A receiver board for a model boat must survive lying in bilge water, and this is the lower half of its housing, later filled with liquid resin through the wire opening. In mm from the middle of the board and the box's base: the board is 31.2 x 15.0 x 0.8 with its underside at 5.4, parts hanging 2.6 below it, and 1.2 wide edge notches, 1.0 deep, at x 13.0 on the -y side and x 12.0 on the +y side; seven leads leave toward -x between y -6.0 and 2.2, heights 4.3 to 7.3. A lid, bonded on, meets the tub at 6.3 with a lip that hangs 0.6 down, its outside 36.3 x 16.4 and centred on x -1.35. The bay is 48 x 22 mm, and 30,000 boxes are made a year.

Resin does the sealing, so the tub has only to hold the board true and not leak while it is filled. ABS bonds well to the lid and moulds with a clean gloss.

Walls are 1.1 mm, which leaves 0.1 mm round the lid's lip for the bond. The outside measures 38.7 x 18.8 mm at the seam and draws in by 2°, so it leaves a polished tool without scuffing.

Four ledges, 1.2 mm wide, carry the board's edges at 5.4 mm and leave resin room below the hanging parts. Two keys stand up into the notches. Both sit toward the tail, at 13.0 and 12.0 mm, so a board turned end for end or upside down will not drop in.

At the wire end a nose, with its underside at 3.2 mm, has an opening 12.6 mm wide that is open at the seam. The soldered leads are laid in from above, and resin closes round them.

The model, in build123d:

```python
"""Box tub."""

from build123d import *

WALL = 1.0
DRAFT = 0.6  # degrees
GAP = 0.1  # takes up the scatter of a moulding or board
INSIDE_R = 0.3  # of the mouldings' inside corners
BOARD_T = 0.8
ROUTER_R = 0.5
BOX_L = 34.8
BOX_W = 18.8
BOX_R = 1.9
BOX_EDGE_R = 1.1
BOX_DRAFT = 2.0
NOSE_L, TAIL_L, NOSE_Z, NOSE_TOP, NOSE_EDGE_R = 3.3, 0.6, 3.2, 8.4, 0.7
NOSE_R = 1.2
BOX_SEAM = 6.3
RIM_R = 0.25
BOX_WALL = 1.1
NOSE_X = -BOX_L / 2 - NOSE_L
EXIT_W, EXIT_FLOOR, EXIT_TOP = 12.6, NOSE_Z + WALL, NOSE_TOP - WALL
MAIN_BOARD_W = 15.0
MAIN_BOARD_Z = 5.4
BOX_RIB_X, BOX_RIB_W, BOX_RIB_Y = (-12.5, 9.0), 1.2, 6.8
LEDGES = [(x, side) for x in BOX_RIB_X for side in (-1, 1)]
KEYS = [(13.0, -1), (12.0, 1)]
SEAL_DEPTH = 2.4  # the leads run straight so far into the box


def level(z, down=False):
    """A sketch plane at that height, facing up or down."""
    return Plane((0, 0, z), x_dir=(1, 0, 0), z_dir=(0, 0, -1 if down else 1))


def box_outline(z, inset=0.0, ends=False, down=False):
    """The tub's outline at the seam, with or without its nose and tail, drawn in by so much a side."""
    with BuildSketch(level(z, down)) as sketch:
        with Locations(((TAIL_L - NOSE_L) / 2 * ends, 0)):
            Rectangle(BOX_L + (NOSE_L + TAIL_L) * ends - 2 * inset, BOX_W - 2 * inset)
        for end, radius in ((0, NOSE_R if ends else BOX_R), (-1, BOX_R)):
            fillet(sketch.vertices().group_by(Axis.X)[end], max(radius - inset, ROUTER_R))
    return sketch.sketch


def wire_exit():
    with BuildSketch(Plane.YZ.offset(NOSE_X)) as sketch:
        with Locations((0, (EXIT_FLOOR + EXIT_TOP) / 2)):
            Rectangle(EXIT_W, EXIT_TOP - EXIT_FLOOR)
    return sketch.sketch


def box_ribs(places, width, outer, z, down=False, inner=BOX_RIB_Y):
    """Ribs at (x, side) that reach from under the board's edge out to y = outer."""
    with BuildSketch(level(z, down)) as sketch:
        with Locations(*[(x, side * (inner + outer) / 2) for x, side in places]):
            Rectangle(width, outer - inner)
    return sketch.sketch


def box_tier(inset, ends, to, radius):
    """One tier of a shell or of its room: from the seam up or down to a height, where its edge is rounded."""
    down = to < BOX_SEAM
    with BuildPart() as tier:
        extrude(box_outline(BOX_SEAM, inset, ends, down), abs(to - BOX_SEAM), taper=BOX_DRAFT)
        if radius:
            fillet(tier.faces().sort_by(Axis.Z)[0 if down else -1].edges(), radius)
    return tier.part


def tub_room():
    """The inside of the tub, with ledges under the board and keys in its notches."""
    with BuildPart() as room:
        add(box_tier(BOX_WALL, False, BOX_WALL, INSIDE_R))
        add(box_tier(BOX_WALL, True, EXIT_FLOOR, INSIDE_R))
        extrude(box_ribs(LEDGES + KEYS, BOX_RIB_W, (BOX_W - WALL) / 2, WALL / 2), MAIN_BOARD_Z - WALL / 2, taper=DRAFT, mode=Mode.SUBTRACT)
        extrude(box_ribs(KEYS, BOX_RIB_W - 2 * GAP, MAIN_BOARD_W / 2, MAIN_BOARD_Z, inner=BOX_RIB_Y + GAP), BOARD_T, mode=Mode.SUBTRACT)
    return room.part


with BuildPart() as tub:
    add(box_tier(0, False, 0, BOX_EDGE_R))
    add(box_tier(0, True, NOSE_Z, NOSE_EDGE_R))
    fillet(tub.faces().sort_by(Axis.Z)[-1].edges(), RIM_R)
    add(tub_room(), mode=Mode.SUBTRACT)
    extrude(wire_exit(), SEAL_DEPTH, mode=Mode.SUBTRACT)

result = tub.part
```
